Please design the rear support for the camera box on a robot's forearm. The box, with camera and two lamps, weighs under 2 kg and also rests on a second support further forward. Your part should tie the two forearm plates together as well.

Lengths run along the forearm from the elbow axis, heights from the same axis, widths from the middle plane.

- Forearm plates: inner faces at ±30, each with a 6.6 mm hole at length 84, height 120. Screws come from outside.
- Camera box: its floor rests at height 128, with two 5 mm holes at length 96, width ±21. Screws come from above, and nothing can be held from below.

It gets wet and takes knocks. 25 a year.

All screws come from outside or above, so the part itself must hold the threads. A solid block does that with the least work: 25 × 16 flat bar in 6061, sawn to 60 to fill the gap between the plates, then drilled and tapped in a jig.

It sits with its top at height 128, so the camera box rests on it. Each end has a blind M6 thread 11.5 deep, nearly two diameters, which pulls the plates tight on the block.

The two M4 threads for the box run right through the 16 mm height. They stand 12 mm along the forearm from the M6 axes, 6 each side of the block's middle. That leaves 7 mm of metal between the crossing holes, so the M6 can go deep without breaking into them.

Anodising is enough against the wet.

The model, in FreeCAD:

```python
"""Camera bearer. The origin is the block's middle, at length 90 and height 120; x runs back toward the elbow, y down and z across."""

import FreeCAD as App
import Part
from FreeCAD import Vector

PITCH = {3: 0.5, 4: 0.7, 5: 0.8, 6: 1, 8: 1.25, 10: 1.5, 16: 2}  # ISO 261 coarse
CORE = {3: 2.5, 4: 3.3, 5: 4.2, 6: 5, 8: 6.8, 10: 8.5}
SIDES = (-1, 1)
PLATE_X = 30
BEARER_SHIFT = 6
BEARER_HOLE = 21
Z = Vector(0, 0, 1)


def tapped(shape, d, depth, at, way):
    """A blind thread from at along way, drilled two and a half pitches deeper."""
    thread = Part.makeCylinder(d / 2, depth, at, way)
    core = Part.makeCylinder(CORE[d] / 2, depth + 2.5 * PITCH[d], at, way)
    return shape.cut(thread).cut(core)


def make_camera_bearer():
    bearer = Part.makeBox(25, 16, 2 * PLATE_X, Vector(-12.5, -8, -PLATE_X))
    for s in SIDES:
        spot = Vector(-BEARER_SHIFT, -8, s * BEARER_HOLE)
        bearer = bearer.cut(Part.makeCylinder(4 / 2, 16, spot, Vector(0, 1, 0)))
    for s in SIDES:
        bearer = tapped(bearer, 6, 11.5, Vector(BEARER_SHIFT, 0, s * PLATE_X), Z * -s)
    return bearer


result = make_camera_bearer()
Part.show(result)
```
